- A free-running pressure roller needs its shaft. It turns with the roller, in dirty water.
- Datum: middle of the roller's tread; distances run along the shaft.
- Roller hub: bore 8.0, from 16.9 on the blind side to 9.9 on the open side. An M4 set screw bears on the shaft 13 to the blind side.
- Polymer bushes: bore 8.03, 15 long, starting 17 to the blind side and 10 to the open side.
- The blind bore ends at 34. On the open side a sensor face stands at 30, and a 3 mm magnet must fit between it and the shaft with about 1 mm of air.
- Load: 480 N across the tread.
- The shaft is pushed in from the open side, through both bushes and the hub.
- 120 a year.

Turned stainless 303 bar is enough here: polymer bushes do not need a hardened shaft, and the water rules out plain steel.

The diameter is 7.95, which slides through hub and bushes. Taking the bushes' centres as supports, 24.5 and 17.5 from the load, the bending moment is 480 × 24.5 × 17.5 / 42 = 4900 N mm, or 4.9 N m. That gives 99 MPa in the 7.95 mm shaft. The nearer bush carries 280 N, or 2.3 MPa.

The shaft is 59 long, from 33 on the blind side to 26 on the open side. That leaves 1 mm at the bore's end and 1 mm of air for the magnet. The leading end has a 0.8 mm chamfer to find the second bush.

A milled flat, 6 long and 0.5 deep, lies under the set screw. It carries the grip, and keeps the screw's burr below the surface when the shaft is drawn.

The model, in build123d:

```python
"""Pinch shaft."""

import math
from build123d import *

PINCH_SHAFT = (-33, 26)
CUT = Mode.SUBTRACT
AXES = {"X": Vector(1, 0, 0), "Y": Vector(0, 1, 0), "Z": Vector(0, 0, 1)}


def point(axis, level, u, v):
    return Vector({"X": (level, u, v), "Y": (u, level, v), "Z": (u, v, level)}[axis])


def rect(u0, u1, v0, v1, radius=0):
    return [(u0, v0, radius), (u1, v0, radius), (u1, v1, radius), (u0, v1, radius)]


def sketch(axis, level, corners):
    """A face through corners (u, v); a third number rounds the corner, or chamfers it if negative."""
    spots = [point(axis, level, *corner[:2]) for corner in corners]
    turns = []
    for k, here in enumerate(spots):
        size = corners[k][2] if len(corners[k]) > 2 else 0
        back, ahead = (spots[k - 1] - here).normalized(), (spots[(k + 1) % len(spots)] - here).normalized()
        half = math.radians(back.get_angle(ahead)) / 2
        run = size / math.tan(half) if size > 0 else -size
        crown = here + (back + ahead).normalized() * (size / math.sin(half) - size) if size > 0 else None
        turns.append((here + back * run, crown, here + ahead * run))
    edges = []
    for k, (start, crown, end) in enumerate(turns):
        if (start - turns[k - 1][2]).length > 1e-6:
            edges.append(Edge.make_line(turns[k - 1][2], start))
        if crown is not None:
            edges.append(Edge.make_three_point_arc(start, crown, end))
        elif (end - start).length > 1e-6:
            edges.append(Edge.make_line(start, end))
    return Face(Wire(edges))


def pad(axis, start, end, corners, mode=Mode.ADD):
    extrude(sketch(axis, min(start, end), corners), abs(end - start), dir=AXES[axis], mode=mode)


def half_section(steps):
    """The half section of a round piece, from steps (diameter, z, corner)."""
    return sketch("Y", 0, [(step[0] / 2, *step[1:]) for step in steps])


start, end = PINCH_SHAFT
with BuildPart() as part:
    revolve(half_section([(0, start), (7.95, start, -0.8), (7.95, end, -0.5), (0, end)]))
    pad("X", 3.5, 5, rect(-4, 4, -16, -10), CUT)

result = part.part
```
